Forty of these a year go into small robot gearboxes, eight in each. Each turns loose on a fixed or slower 2.95 mm steel shaft, carries one larger plastic gear with a 5 mm bore and a hub up to 2.4 mm wide, and drives the next wheel in the train.

That next wheel has 36 teeth of module 0.5 at 20 degrees, on a shaft 12.25 mm away; its profile shift can be chosen to suit. Measured from this part's end on the carried gear's side, the mesh lies between 3.8 and 7.1 mm. Neighbours on the same shaft repeat every 8.6 mm. The worst torque is 0.073 N m, at under 200 rpm, and the fastest one turns at 3,500 rpm with little load. Everything is greased.

The 12.25 mm centres with a 36-tooth wheel leave 13 teeth. Thirteen would be undercut by the hob below a shift of (17 - 13) / 17 = 0.24 module, so the teeth are shifted out by 0.3. The wheel takes the opposite shift, which keeps the centres.

Brass suits a part that is gear and bearing at once. The worst tooth force is 0.073 / 0.00325 = 22 N, about 40 MPa at the tooth's foot over 3.2 mm of width.

The first 2.4 mm is a knurled seat, 5.06 mm across, on which the plastic gear is pressed until it stops on the teeth. The root circle is 5.55 mm, so the hob runs out over the seat without touching it. The teeth fill the rest of the 8.5 mm length, which leaves 0.1 mm of end play. The bore is 3 mm.

The part in CadQuery (millimetres):

```python
"""Cluster pinion. Runs loose on its shaft, and carries a larger plastic gear on its knurled seat."""

from math import acos, cos, pi, radians, sin, tan
import cadquery as cq

PRESS = 0.06
LEAD_IN, MOUTH = 0.3, 0.2  # chamfers on shaft ends, and on bores
MODULE = 0.5
PRESSURE_ANGLE = 20
SHIFT = 0.3
BACKLASH = 0.04
PINION_TEETH = 13
SEAT_L, GEAR_BORE, PINION_L, SHAFT_D = 2.4, 5, 8.5, 3


def tip_radius(teeth, shift):
    return MODULE * (teeth / 2 + 1 + shift)


def gear_outline(plane, teeth, shift, backlash=BACKLASH):
    """Involute teeth, the first one on +x."""
    alpha, pitch = radians(PRESSURE_ANGLE), MODULE * teeth / 2
    base, tip, root = pitch * cos(alpha), tip_radius(teeth, shift), pitch - MODULE * (1.25 - shift)
    involute = lambda a: tan(a) - a
    half = lambda r: (MODULE * (pi / 2 + 2 * shift * tan(alpha)) - backlash) / (2 * pitch) + involute(alpha) - involute(acos(min(base / r, 1)))
    at = lambda r, a: (r * cos(a), r * sin(a))
    foot = max(base, root)
    flank = (foot + tip) / 2
    gap = pi / teeth
    outline = plane.moveTo(*at(root, -half(root)))
    for k in range(teeth):
        middle = 2 * pi * k / teeth
        if foot > root:
            outline = outline.lineTo(*at(foot, middle - half(foot)))
        outline = (
            outline
            .threePointArc(at(flank, middle - half(flank)), at(tip, middle - half(tip)))
            .threePointArc(at(tip, middle), at(tip, middle + half(tip)))
            .threePointArc(at(flank, middle + half(flank)), at(foot, middle + half(foot)))
        )
        if foot > root:
            outline = outline.lineTo(*at(root, middle + half(root)))
        outline = outline.threePointArc(at(root, middle + gap), at(root, middle + 2 * gap - half(root)))
    return outline.close()


seat = (
    cq.Workplane("XY")
    .circle((GEAR_BORE + PRESS) / 2)
    .extrude(SEAT_L)
    .faces("<Z")
    .edges()
    .chamfer(LEAD_IN)
)
teeth = gear_outline(cq.Workplane("XY", origin=(0, 0, SEAT_L)), PINION_TEETH, SHIFT).extrude(PINION_L - SEAT_L)

pinion = (
    seat.union(teeth)
    .faces(">Z")
    .workplane(origin=(0, 0, PINION_L))
    .hole(SHAFT_D)
    .edges(cq.selectors.RadiusNthSelector(0))
    .chamfer(MOUTH)
)

result = pinion
```
